Four copper tubes pass from a freezer's insulated cabinet into the machine room below, through a notch in the steel deck. The notch must be shut before the insulation is poured. In mm: x from the middle, y back from the front, z above ground.

- The deck's upper face is at z 286. Its notch runs from x 158 to 264 and from y 663.5 to the rear.
- The notch also interrupts the deck's rear flange, which rises to z 305 with its rear face at y 711. The back panel lies on that face.
- Tubes, all at y 668: 5 across at x 167, 8 at x 187, 5 at x 215, 2 at x 232. They are in place already and can't be threaded through.
- At z 295, the back panel's 4.2 mm tapping screws at x 175 and 252 need a hold; the guard's, at x 198, must pass.
- Liquid foam presses from above; sealant may fill gaps up to 0.5.
- 3,000 a year.

The tubes are already there, so the plate has to come in from the side. Its four slots are open toward the front: it slides forward from the rear, the tubes enter the slots, and it drops onto the deck. Each slot is 0.8 mm wider than its tube, which leaves 0.4 mm a side for sealant.

The plate lies on top of the deck, so the foam's pressure pushes it onto its seat. It overlaps the notch by 8 mm at the sides and 5.5 mm in front, where the deck closes the slots' open ends from below.

The deck stops short of the tubes, though, and the slots leave holes there that are too wide for sealant: 2 mm before the 5 mm tubes, 3.5 mm before the 2 mm tube and 2.3 mm at the corners before the 8 mm tube, where 0.5 is allowed. So before the back panel goes on, each tube gets a piece of aluminium tape, 25 mm wide and 40 mm from front to rear, with a hole of the tube's diameter in its middle and a slit from there to its rear edge. It is passed round the tube from in front and pressed down onto plate and deck, and sealant closes the rim of its hole. At four a freezer that makes 12,000 pieces a year, so they are bought die-cut.

At the rear it turns up 19 mm and fills the gap in the deck's flange, with 0.2 mm to spare at each end. The back panel thus finds an unbroken face. Two 3.2 mm holes give its screws their hold, and a 4.8 mm hole lets the guard's screw through.

It is laser cut and folded from 1 mm galvanised sheet, which needs no coating after cutting.

CAD program (OpenSCAD, mm):

```openscad
// Notch plate.

$fn = 96;

SHEET = 1;
SEAM = 0.2;  // between flanges that meet edge to edge
PILOT = 3.2;
CLEAR = 4.8;
DEPTH = 712;
REAR = DEPTH - SHEET;
DECK_Z = 285;
EVAP_D = 8;
LOOP_D = 5;
CAP_D = 2;
CAP_X = 232;
// where the tubes pass the deck
TAIL_Y = 668;
NOTCH_X = [158, 264];
SUCTION_X = 187;
RETURN_X = 215;
LOOP_X = 167;

SCREW_Z = 295;
BACK_SCREWS = [175, 252];
GUARD_SCREWS = [198];

level = DECK_Z + SHEET;

function arc(c, r, from, to, n = $fn / 4) =
    [for (k = [0:n]) let (a = from + (to - from) * k / n) c + r * [cos(a), sin(a)]];

// The section of the bent sheet, in y and z; its inside radius is SHEET.
module fold() {
    bend = [REAR - 2 * SHEET, level + 2 * SHEET];
    polygon(concat(
        [[REAR - 8, level]],
        arc(bend, 2 * SHEET, -90, 0),
        [[REAR, DECK_Z + 20], [REAR - SHEET, DECK_Z + 20]],
        arc(bend, SHEET, 0, -90),
        [[REAR - 8, level + SHEET]]
    ));
}

module oblong(x0, x1, y0, y1, r) {
    translate([x0, y0])
        offset(r) offset(delta = -r) square([x1 - x0, y1 - y0]);
}

// A slot for a tube, open at the front edge. Aluminium tape covers the hole that the deck leaves before the tube.
module notch(x, d) {
    hull()
        for (y = [TAIL_Y - 20, TAIL_Y])
            translate([x, y]) circle(d = d + 0.8);
}

module holes(d, xs, depth = 6) {
    for (x = xs)
        translate([x, DEPTH, SCREW_Z])
            rotate([90, 0, 0]) cylinder(d = d, h = depth);
}

difference() {
    union() {
        translate([NOTCH_X[0] + SEAM, 0, 0])
            rotate([90, 0, 90])
                linear_extrude(NOTCH_X[1] - NOTCH_X[0] - 2 * SEAM) fold();

        translate([0, 0, level])
            linear_extrude(SHEET)
                difference() {
                    oblong(NOTCH_X[0] - 8, NOTCH_X[1] + 8, TAIL_Y - 10, REAR - 4, 2);
                    notch(LOOP_X, LOOP_D);
                    notch(SUCTION_X, EVAP_D);
                    notch(RETURN_X, LOOP_D);
                    notch(CAP_X, CAP_D);
                }
    }
    holes(PILOT, BACK_SCREWS);
    holes(CLEAR, GUARD_SCREWS);
}
```
